In a flow meter, liquid pressure pushes a small signal electrode outward against an earthed steel yoke. This part goes between them: it carries the thrust and keeps the two electrically apart.

Distances run outward from the back of the electrode's collar:
- The collar is 7 mm across. From its middle a 2 mm tail runs out to 5.5 mm, and a lead is welded to the last 2 mm.
- The yoke is a plate from 1.5 to 3.0 mm, with a 5 mm hole for the tail. Its position can be a few tenths of a millimetre off centre.
- Thrust is 55 N at the test pressure.
- The space is warm, up to 70 °C, and dew is possible.
- Yearly need: 4,000.

Insulation and thrust together suggest a stiff plastic, so this is a small moulding in PA6 with 30 % glass.

A disc 1.5 mm thick fills the space between collar and yoke. It is 9 mm across, wider than the collar, so steel and electrode do not face each other round its edge. The thrust passes where the 7 mm collar overlaps the rim of the 5 mm hole: 55 N on 19 mm², or 3 MPa, which is little for this material.

A sleeve lines the yoke's hole. It is 4.4 mm across, so the yoke can sit 0.3 mm off centre either way, and its 2.2 mm bore leaves a 1.1 mm wall round the tail. It ends at 3.5 mm, standing 0.5 mm proud of the yoke, which keeps the tail from touching the hole's edge and leaves its last 2 mm free for the weld.

The model, in CadQuery:

```python
"""Electrode retainer."""

import cadquery as cq

PLAY, MOULD_PLAY = 0.1, 0.3  # play round the tail and round the sleeve, on the radius
BOSS_D = 9
TAIL_D = 2
RETAINER_D, RETAINER_T = 5, 1.5
IRON_T = 1.5

retainer = (
    cq.Workplane("XY")
    .circle(BOSS_D / 2)
    .extrude(RETAINER_T)
    .faces(">Z")
    .workplane()
    .circle(RETAINER_D / 2 - MOULD_PLAY)
    .extrude(IRON_T + 0.5)
    .faces(">Z")
    .workplane()
    .hole(TAIL_D + 2 * PLAY)
)

result = retainer
```
